Each of a robot's two mop pads hangs on a shaft that is screwed up and down 18 mm by its drive, and turned by it when down. Heights are from the shaft's lower end, with the shaft raised.

- Acetal drive sleeve: bore 11.1 mm at the top and 10.2 at its foot, with a helical track out to radius 8.2, 24 mm pitch, flanks 5.5 apart, its centre 39.5 up. One drive is right-handed and one left-handed. The ends of the track are upright walls. The sleeve's roof is 42.5 up.
- Guide bore 10.25 mm, lip seal for a 10 mm shaft, and two acetal brake shoes shaped to 10 mm.
- Mop stem: 6 mm hexagon, 10.4 long, with a steel screw head 2.4 high on its end. It is pulled off by hand and held by a magnet, 6 × 5 mm.
- Torque: 0.2 N·m, peak 0.5.
- Water and dirt at the lower end.

Make 600,000 a year, one design for both drives.

Nylon is tough enough for the socket and the lug, and runs well against acetal. The shaft is nylon 12, not nylon 6: soaked nylon 6 grows by 2 to 3%, which would take the shaft from 10 mm to 10.2 or 10.3 and jam it in the sleeve's 10.2 mm foot. Nylon 12 grows by about 0.5%, to 10.05 mm. The outside is a straight 10 mm cylinder, because seal, guide and brake all slide along it through the 18 mm stroke.

One lug drives it. It is 4.6 mm wide, 5.2 high in the middle and 1.9 at its sides. Its sloping faces are symmetrical, so the same piece follows a right-hand or a left-hand track. At 0.5 N·m the end wall pushes with 0.5 / 0.0069 = 72 N, and the lug's 16 mm² root sees 4.5 MPa in shear.

A hexagon socket, 6.3 across and flared at the mouth, takes the stem. It is 12.85 mm deep, so the screw head stops just under the magnet.

Damp nylon swells and would let a press fit go. The magnet's seat is therefore 6.1 mm, with room for adhesive. The magnet goes in through the socket, so the socket has only 0.3° of draft, which leaves 6.17 mm across just below the seat. A draft of 0.6° would narrow it to 6.03 mm there: too tight for the magnet to pass with its adhesive, and an undercut for the mould's core.

The top is hollow above a 1.6 mm floor, which evens out the walls. A small flat sinks the gate mark below the sliding surface.

The part in CadQuery (millimetres):

```python
"""Spindle in nylon 12, raised; its lower end lies at z = 31."""

import math
import cadquery as cq

DRAFT = 0.6
LUG_TOP = 70.5
SPINDLE_D = 10
STEM = 6
LUG_HALF, LUG_PEAK, LUG_END = 2.3, 2.6, 0.95  # half of the lug's width, and of its height at the middle and the ends
MAGNET_SEAT = 6.1

STEM_FOOT = 31
KEEPER_TOP = 43.85
SPINDLE_TOP = 73.2
SPINDLE_GATE = (0, 4.4, 65)

spindle = (
    cq.Workplane("XY", origin=(0, 0, STEM_FOOT))
    .circle(SPINDLE_D / 2)
    .extrude(SPINDLE_TOP - STEM_FOOT)
    .faces("<Z")
    .edges()
    .chamfer(0.5)
)

lug = [(LUG_HALF, -LUG_END), (LUG_HALF, LUG_END), (0, LUG_PEAK)]
lug = (
    cq.Workplane("YZ", origin=(4, 0, LUG_TOP))
    .polyline([(s * y, s * z) for s in (1, -1) for y, z in lug])
    .close()
    .extrude(5)
    .intersect(cq.Workplane("XY").circle(8.2).extrude(100))
)

stem_socket = (
    cq.Workplane("XY", origin=(0, 0, STEM_FOOT))
    .polygon(6, 2 * (STEM + 0.3) / math.sqrt(3))
    .extrude(KEEPER_TOP - STEM_FOOT, taper=0.3)  # half the usual draft, so that it stays wider than the magnet's seat
)
lead_in = (
    cq.Workplane("XY", origin=(0, 0, STEM_FOOT))
    .polygon(6, 2 * (STEM + 1.1) / math.sqrt(3))
    .extrude(0.7, taper=30)
)
magnet_seat = cq.Workplane("XY", origin=(0, 0, KEEPER_TOP)).circle(MAGNET_SEAT / 2).extrude(5)
top_pocket = (
    cq.Workplane("XY", origin=(0, 0, SPINDLE_TOP))
    .circle(3)
    .extrude(KEEPER_TOP + 6.6 - SPINDLE_TOP, taper=DRAFT)
)
gate_flat = cq.Workplane("XY", origin=SPINDLE_GATE).box(
    6, SPINDLE_D - SPINDLE_GATE[1], 3, centered=(True, False, True)
)  # a flat that sinks the gate mark

result = (
    spindle.union(lug)
    .cut(stem_socket)
    .cut(lead_in)
    .cut(magnet_seat)
    .cut(top_pocket)
    .cut(gate_flat)
)
```
